This part joins a desk lamp's base together and is the bearing on which the whole arm turns. All heights are from the desk.

- Base: a cover with its top at 25.5 mm lies on a ballast. Both have 14.5 mm holes. The ballast's underside has a seat at 15.5 mm for a 1 mm lock washer and an M14 × 1 nut, 7 mm high.
- Arm: its 18 mm round foot rests and turns at 47 mm. A 9.9 mm shaft hangs from it down to 3 mm.
- Brake: an O-ring on the shaft at 16 mm, 10.4 mm across when free, must rub on this part.
- Retainer: a 16 mm clip on the shaft, with its upper face at 6.2 mm, must catch under this part when the lamp is lifted.
- Load: 12.4 N·m of tilt if someone holds the base down, with little wobble.
- 20,000 a year; the upper portion is in view.

Thread, bearing bore and upper seat should share one axis, so the post is turned from 11SMnPb30 bar, with bore and thread cut in one chucking, and then chromed.

The upper body is 18 mm across, like the arm's foot, and 21.5 mm high, from the cover to the seat at 47 mm. Below it a 14 mm stem takes the M14 × 1 thread and ends at 6.5 mm, 0.3 mm above the clip.

The 10 mm bore runs the full 40.5 mm. With 0.1 mm of play the shaft can tilt by only 0.14°, and the O-ring is squeezed by 0.2 mm a side. A 60° countersink, 11 mm wide, leads the ring in from above.

The thread's root is the weakest section, about 12.8 mm outside and 10 inside: 12.4 N·m over 129 mm³ is 96 MPa, well below the steel's yield. The foot and the top edge are chamfered.

CAD program (FreeCAD, mm):

```python
"""Post. The origin is on its axis, level with the cover's top, 25.5 mm above the desk; z points up."""

import math

import FreeCAD as App
import Part
from FreeCAD import Vector

BASE_H = 25.5
POST_D, POST_TOP = 18, 47
POST_FOOT = 6.5
POST_THREAD = 14
SWIVEL_D = 10
SWIVEL_MOUTH_D = 11

top = POST_TOP - BASE_H
foot = POST_FOOT - BASE_H

post = Part.makeCylinder(POST_D / 2, top)
post = post.fuse(Part.makeCylinder(POST_THREAD / 2, -foot, Vector(0, 0, foot)))
post = post.makeChamfer(0.7, [e for e in post.Edges if e.BoundBox.ZMax < foot + 0.01])
post = post.makeChamfer(0.4, [e for e in post.Edges if e.BoundBox.ZMin > top - 0.01])

mouth_h = SWIVEL_MOUTH_D / 2 / math.tan(math.radians(60 / 2))
post = post.cut(Part.makeCylinder(SWIVEL_D / 2, top - foot + 2, Vector(0, 0, foot - 1)))
post = post.cut(Part.makeCone(0, SWIVEL_MOUTH_D / 2, mouth_h, Vector(0, 0, top - mouth_h)))

result = post.removeSplitter()
Part.show(result)
```
